A robot's spring canister, 1,000 a year, is closed at the rod's end by a cap that takes 38 kN from two nested springs. Counting outward from the end of the canister's tube (305 mm outside, 4 mm wall), the outer spring, 268 mm outside and 208 mm inside, ends at 0 and the inner, 194 and 150 mm, at −12 mm; a guide tube, 56 mm across, for the 40 mm rod ends at +32 mm, with a 50x5 mm wiper behind it. Three M12 tie rods on a radius of 163 mm, evenly spaced, pull the cap onto the tube, and air must pass as the rod moves. The rod's eye, 46 x 40 mm at its foot, comes as near as +48 mm at work; off the robot the springs draw it against the cap with 14 kN, and the cap must stop it.

Each tie rod carries 38 / 3 = 12.7 kN, or 150 MPa in an M12. Three ears hold the rods outside the tube. The cap is ductile iron, sand-cast to shape, with seats and bore milled in one set-up so that springs and rod share an axis.

Steps of 206 and 148 mm enter the springs with 1 mm of play a side and keep them from rubbing on each other. A 4 mm deep register holds the tube's end. The guide tube is gripped over 56 mm, equal to its diameter, by a boss that reaches both into the springs and out past the front; the wiper's seat follows at its outer end. The boss ends at +40 mm, 8 mm short of the eye at work, and is 76 mm across there. One way the eye's foot is narrower than the rod's 44 mm way, but it measures 61 mm over its corners, and these rest on the boss. Beyond the 50 mm wiper seat they find 134 mm² of solid iron: 14,000 / 134 = 104 MPa, under half of ductile iron's yield of some 250 MPa.

Between boss and inner step the iron is hollowed out, down to 17 mm. Three 6.6 mm holes there first clamp the casting for milling and then let the air through.

CAD program (CadQuery, mm):

```python
"""Canister cap. z points outward along the rod; the canister's tube ends at z = 354."""

import math
import cadquery as cq

STOCK = 3  # on the machined faces of castings
LEAD_IN = 0.5
CLEARANCE = {6: 6.6, 12: 13.5}
CAN_D, BAND_D, CAN_FRONT, CAN_CAP, CAN_SUNK = 305, 315, 372, 18, 4
TIE_M, TIE_OUT, TIE_EAR, TIE_ANGLES = 12, 163, 28, (75, 195, 315)
BUSH_SEAT = 44
WIPER_OUTSIDE, WIPER_WIDTH = 50, 5
GUIDE_TUBE_D, GUIDE_TUBE_END, GUIDE_TUBE_BOSS = 56, 386, 80
SPIGOTS = [(206, 12), (148, 24)]  # diameter of the steps that centre the springs on the cap, and how far they reach into the tube


def polar(radius, angle):
    return radius * math.cos(math.radians(angle)), radius * math.sin(math.radians(angle))


def spun(points):
    """Revolves a section of (radius, z) points."""
    return cq.Workplane("XZ").polyline(points).close().revolve(360, (0, 0), (0, 1))


def discs(d, z0, z1, places=((0, 0),)):
    """Round bosses or holes from z0 to z1."""
    return cq.Workplane("XY", origin=(0, 0, z0)).pushPoints(places).circle(d / 2).extrude(z1 - z0)


TIE_SPOTS = [polar(TIE_OUT, a) for a in TIE_ANGLES]
TUBE_END = CAN_FRONT - CAN_CAP
CAP_NOSE, CAP_BOSS = CAN_FRONT + 22, TUBE_END - SPIGOTS[1][1]
CAP_VENTS = [polar(51, -a) for a in TIE_ANGLES]

rim, boss = TUBE_END - CAN_SUNK, GUIDE_TUBE_BOSS / 2
outer_seat = TUBE_END - SPIGOTS[0][1]

# flange, nose and ears for the tie rods
cap = spun([
    (0, rim),
    (BAND_D / 2 - 1, rim),
    (BAND_D / 2 - 1, CAN_FRONT - 6),
    (CAN_D / 2 - 3, CAN_FRONT),
    (60, CAN_FRONT),
    (boss, CAN_FRONT + 8),
    (boss - 2, CAP_NOSE),
    (0, CAP_NOSE),
]).union(discs(TIE_EAR, rim, CAN_FRONT, TIE_SPOTS))

# tube register
register = (CAN_D + 0.5) / 2
cap = cap.cut(spun([
    (0, rim),
    (register + LEAD_IN, rim),
    (register, rim + LEAD_IN),
    (register, TUBE_END),
    (0, TUBE_END),
]))

# spigots of the outer and inner springs
cap = cap.union(discs(SPIGOTS[0][0], outer_seat, TUBE_END))
cap = cap.union(discs(SPIGOTS[1][0], CAP_BOSS, outer_seat))

# hollow around the guide tube's boss
cap = cap.cut(spun([
    (boss - 1, CAP_BOSS - STOCK),
    (SPIGOTS[1][0] / 2 - 8, CAP_BOSS - STOCK),
    (SPIGOTS[1][0] / 2 - 9, TUBE_END + 1),
    (boss, TUBE_END + 1),
]))

# guide tube H7, wiper seat and rod's way
bore = GUIDE_TUBE_D / 2
wiper_end = GUIDE_TUBE_END + WIPER_WIDTH
cap = cap.cut(spun([
    (0, CAP_BOSS),
    (bore + LEAD_IN, CAP_BOSS),
    (bore, CAP_BOSS + LEAD_IN),
    (bore, GUIDE_TUBE_END),
    (WIPER_OUTSIDE / 2, GUIDE_TUBE_END),
    (WIPER_OUTSIDE / 2, wiper_end),
    (BUSH_SEAT / 2, wiper_end),
    (BUSH_SEAT / 2, CAP_NOSE + 0.5),
    (0, CAP_NOSE + 0.5),
]))

# tie rods
cap = cap.cut(discs(CLEARANCE[TIE_M], rim - 1, CAN_FRONT + 1, TIE_SPOTS))

# clamp holes
cap = cap.cut(discs(CLEARANCE[6], TUBE_END, CAN_FRONT + 13, CAP_VENTS))

result = cap
```
